- Datum: middle of the skid, measured along it.
- One of two runners on which a spraying drone of 25.9 kg lands.
- Leg fittings at ±64, each 36 mm long with an 18.2 mm bore. A horizontal M3 bolt crosses each in its middle.
- Foam sleeves, 40 mm across with a 17 mm bore, are stretched on from 84 to 266 at both ends. Only they touch the ground.
- Worst load: a landing at three times the weight, with this runner's half, 381 N, on the middle of one sleeve at 175.
- Stubble, mud and fertiliser.
- 240 a year.

The sleeve's load acts 175 - 64 = 111 mm beyond the bolt, so the moment is 381 x 0.111 = 42 N m. A tube of 18 mm diameter and 1.5 mm wall has a section modulus of 296 mm³, which gives 143 MPa. For 6061-T6 that is about half of yield. The alloy also stands up well to mud and, once anodised, to fertiliser.

The tube is 18 mm to slide into the fittings with 0.2 mm of play. It also stretches the 17 mm sleeves enough to hold them without glue.

At 520 mm long it ends 6 mm inside each sleeve, so foam covers the sawn edge.

The only machining is two 3.4 mm cross holes at ±64. They run horizontally and so lie on the neutral axis of the landing load, where they weaken the tube least.

The model, in CadQuery:

```python
"""Skid."""

import cadquery as cq

CLEAR = {2.5: 2.9, 3: 3.4, 4: 4.5, 5: 5.5}  # ISO 273, medium
SKID_D = 18
SKID_L = 520
LEG_Y = 64
GEAR_WALL = 1.5

tube = (
    cq.Workplane("YZ")
    .circle(SKID_D / 2)
    .circle(SKID_D / 2 - GEAR_WALL)
    .extrude(SKID_L / 2, both=True)
)

holes = (
    cq.Workplane("XZ")
    .pushPoints([(-LEG_Y, 0), (LEG_Y, 0)])
    .circle(CLEAR[3] / 2)
    .extrude(SKID_D / 2 + 1, both=True)
)

result = tube.cut(holes)
```
